The shoulder of a desktop robot arm needs a stand that carries the joint at both ends. 3,000 a year.

Datum: the centre of a flat 55 mm turntable disc.
- Four M3 screws through the disc, x ±5, y ±6, with heads 2.4 mm high on top.
- The shoulder axis runs along y, 27.5 mm above the disc.
- A servo horn and an idler disc, both 20 mm across, present their faces at y +18.5 and −18.5. Each has four M2 threads on a 14.5 mm circle. The horn's centre screw has a 5.6 mm head and must stay reachable. The idler can float 0.5 mm along the axis.
- The servo in its bracket swings 90° either way between them, within 21 mm of the axis on the near side. On the idler side its plugs start 12.7 mm from the axis, and their leads pass outward.

The horn side takes the full 1.4 N m of the arm.

A U folded from one piece of 2 mm 5052 sheet joins both discs to the turntable. It takes a laser cut and two bends, the second with a gooseneck punch that reaches round the first ear.

The ears stand 37 mm apart inside, to match the two faces. A folded U varies in width, and the idler's float takes that up.

Each ear is 22 mm wide with an 11 mm round end, so the plugs and leads swing past its edge with 1.7 mm to spare. Stress is highest where the horn's ear twists the foot: 3 × 1,400 N mm / (22 × 2²) = 48 MPa in shear.

Above the foot's screw heads, 23.1 mm remain to the axis, enough for the 21 mm swing. An 8 mm hole in each ear reaches the centre screw. The foot also has a cross-shaped cut-out.

CAD program (CadQuery, mm):

```python
"""Shoulder fork."""

import cadquery as cq

SHEET, BEND_R = 2, 2
KNEE = SHEET + BEND_R
CLOSE = {2: 2.2, 3: 3.2}  # ISO 273 fine, where the screws locate a link
BOLTS = [(x, y) for x in (-5, 5) for y in (-6, 6)]  # where one bracket is screwed to the next
HORN_FACE = 18.5
HORN_PCD = 14.5
HORN_HOLES = [(HORN_PCD / 2 * x, HORN_PCD / 2 * y) for x, y in ((1, 0), (0, 1), (-1, 0), (0, -1))]
CENTRE_HOLE = 8
COLUMN_H = 32
BEARING_W = 7
DISC_Z = COLUMN_H
RING_Z = DISC_Z + SHEET + COLUMN_H
CAP_Z = RING_Z + SHEET + BEARING_W
SHOULDER_Z = 104.5
FORK_W, FORK_Y = 22, HORN_FACE + SHEET


def cross(body, length, height):
    """The four-pointed cut-out of the brackets, its long arm along y."""
    return (
        body.cut(cq.Workplane("XY").slot2D(length, 3.2, 90).extrude(SHEET))
        .cut(cq.Workplane("XY").slot2D(height, 3.2).extrude(SHEET))
        .edges("|Z")
        .edges(cq.selectors.BoxSelector((-2, -2, -1), (2, 2, SHEET + 1)))
        .fillet(min(2.5, height / 2 - 3.3))
    )


def joint_face(body, hole):
    """Cut-outs of a face that is screwed to the next bracket."""
    bolts = cq.Workplane("XY").pushPoints(BOLTS).circle(hole / 2).extrude(SHEET)
    return cross(body, 18, 13).cut(bolts)


length = SHOULDER_Z - CAP_Z - SHEET
flat = FORK_Y - KNEE

# The bent sheet, seen along x
fork = (
    cq.Workplane("YZ")
    .moveTo(-FORK_Y, length)
    .lineTo(-FORK_Y, KNEE)
    .tangentArcPoint((KNEE, -KNEE))
    .lineTo(flat, 0)
    .tangentArcPoint((KNEE, KNEE))
    .lineTo(FORK_Y, length)
    .lineTo(HORN_FACE, length)
    .lineTo(HORN_FACE, KNEE)
    .tangentArcPoint((-BEND_R, -BEND_R))
    .lineTo(-flat, SHEET)
    .tangentArcPoint((-BEND_R, BEND_R))
    .lineTo(-HORN_FACE, length)
    .close()
    .extrude(FORK_W / 2, both=True)
)
fork = joint_face(fork, CLOSE[3])

# Round ends of the ears, and the holes for the horns
horn_plane = cq.Workplane("XZ", origin=(0, 0, length))
ear = horn_plane.workplane(offset=HORN_FACE).circle(FORK_W / 2).extrude(SHEET)
horn_holes = horn_plane.pushPoints(HORN_HOLES).circle(CLOSE[2] / 2).extrude(FORK_Y + 1, both=True)
centre_hole = horn_plane.circle(CENTRE_HOLE / 2).extrude(FORK_Y + 1, both=True)

result = fork.union(ear).union(ear.mirror("XZ")).cut(horn_holes).cut(centre_hole)
```
